Pans on a gas hob stand on fingers that reach in over the burner from a wire frame lying in the hob. Each burner has four, so a cooker takes 16 and we need 640,000 a year.

The datum is the top of the frame's wire, which is 6.35 mm thick, where the finger rises from it. Depending on the finger, the burner's centre is 136 or 144 mm away. The pan's underside must be 33.6 mm above the datum. The largest burner cap has a radius of 52.5 mm and its top is 17 mm up; flames come out under its edge.

A full pan weighs 100 N. Set down badly, it rests on two fingers, so allow 50 N at the tip. Small coffee pots must stand safely, and people slide pans on from the side. Spills, flames and scrubbing are normal.

At this number the finger should be one bent wire with no waste. It is S235, 6.35 mm thick like the frame, resistance welded onto it and then enamelled with it.

It rises 22 mm above the datum, slopes up over the next 56 mm and runs level to 114 mm. The slope keeps the outer end below the pan's plane, so a pan pushed in from the side rides up instead of catching. The level part starts outside the cap's edge and passes 10 mm above the cap. Both bends have the same 11 mm radius, for one bending tool.

The tip ends 22 or 30 mm from the burner's centre, so a pot of 80 mm still stands on all four. Its cut edge is rounded by 1 mm before enamelling. On a sharp edge enamel draws thin, chips under pans and scrubbing, and lets the steel rust.

Strength sets the wire. With 50 N at the tip, the wire at the foot sees 50 × 114 / 25.1 = 227 MPa, just under the steel's 235 MPa when cold. With four fingers sharing it is 113 MPa. The margin in the bad case is thin and needs a load test, hot as well.

The weld sets the foot's length. The finger's flat end at first touches the frame's round wire only along a line, and the joint widens as the weld sinks it in. At the frame's corners the load bends it about that line. The other half of the fingers stand on the frame's sides, 43° off square to the wire, and there the joint sees rather more. Sunk 1 mm into the frame, the joint is 4.6 mm wide and sees 5700 / 18.6 = 306 MPa at a corner, which is too much. Sunk 2 mm, it is 5.9 mm wide and sees 5700 / 24.8 = 230 MPa at a corner, but 5700 / 23.9 = 238 MPa on a side, still too much. Sunk 2.5 mm, it is 6.2 mm wide and sees 5700 / 25.3 = 225 MPa at a corner and 5700 / 24.9 = 229 MPa on a side. That margin is thin too, so the load test must include the weld on a side. A foot that ended at the datum would have no length to spare for this, and the pan would stand 2.5 mm too low. So the foot runs on to 2.5 mm below the datum, and the weld must sink it by that much.

The model, in CadQuery:

```python
"""Support finger."""

import cadquery as cq

GRID_WIRE = 6.35
FINGER_L = 114
FINGER_R = 11
FINGER_KNEE = 22
FINGER_RAMP = 56
FINGER_SINK = 2.5  # the weld sinks the foot this far into the frame's wire
TIP_ROUND = 1  # keeps the enamel from drawing thin on the cut edge
PAN_H = 40
FINGER_RISE = PAN_H - 1.5 * GRID_WIRE
FINGER_PATH = [
    (0, 0, -FINGER_SINK),
    (0, 0, FINGER_KNEE),
    (FINGER_RAMP, 0, FINGER_RISE),
    (FINGER_L, 0, FINGER_RISE),
]
d = GRID_WIRE
radius = FINGER_R

path = cq.Wire.makePolygon([cq.Vector(*p) for p in FINGER_PATH]).fillet(radius)

result = cq.Workplane("XY", origin=FINGER_PATH[0]).circle(d / 2).sweep(path)
result = result.faces(">X").edges().fillet(TIP_ROUND)
```
